The moving plate of a small electromagnetic brake. Springs press it on a friction disc; a magnet pulls it off.

Take the magnet's pole face as datum. Its inner pole runs from 31 to 35 mm diameter and its outer pole from 45 to 56 mm. The back of the magnet has 2 mm of steel behind the coil. The plate moves 0.2 mm along the axis and must not turn. Six springs push on it with 71 N in all, on a 50.5 mm circle at 0° and every 60°.

Three fixed posts, 4 mm across, stand on the same circle at 30°, 150° and 270°, and may take the torque: 0.43 N m from this face. The disc is 45.6 mm across. A hub with 30 mm corners turns inside the plate's bore. The surrounding wall is 60 mm. 1,500 a year, indoors.

The plate closes the magnetic circuit, so it is mild steel and has to bridge both poles: 31 mm inside, 55.5 mm outside. At 2 mm it is as thick as the magnet's back, so the flux finds the same section on both sides. The bore clears the turning hub by 0.5 mm.

Three notches, 4.4 mm wide and open to the rim, slide along the posts with 0.2 mm on each side. They stop the plate from turning: 0.43 N m at 25.25 mm is about 6 N a post. No separate guide is needed.

A laser cuts the outline from sheet. Both faces are then ground, since a bow of a few hundredths would eat into the 0.2 mm gap. The springs bear on the plain face.

The model, in CadQuery:

```python
"""Brake armature.

z = 0 is the face on the friction disc. The magnet's pole face is at z = 2.2 while the plate rests on the disc.
"""

import cadquery as cq

BRAKE_D = 56
BRAKE_BORE = 31
BRAKE_PCD = 50.5
BRAKE_PLATE_T = 2
SPACER_D, SPACER_PLAY = 4, 0.4
SPACER_ANGLES = [30 + 120 * k for k in range(3)]  # the fixed posts stand at SPACER_ANGLES


def edge_pockets(pcd, width, angles, depth):
    """Notches that run out through the rim."""
    return (
        cq.Workplane("XY")
        .polarArray(pcd / 2 + width / 2, angles[0], 360, len(angles))
        .slot2D(2 * width, width)
        .extrude(depth)
    )


armature = (
    cq.Workplane("XY")
    .circle(BRAKE_D / 2 - 0.25)
    .circle(BRAKE_BORE / 2)  # it bridges both poles
    .extrude(BRAKE_PLATE_T)
    .cut(edge_pockets(BRAKE_PCD, SPACER_D + SPACER_PLAY, SPACER_ANGLES, BRAKE_PLATE_T))  # the fixed posts take the torque
)

result = armature
```
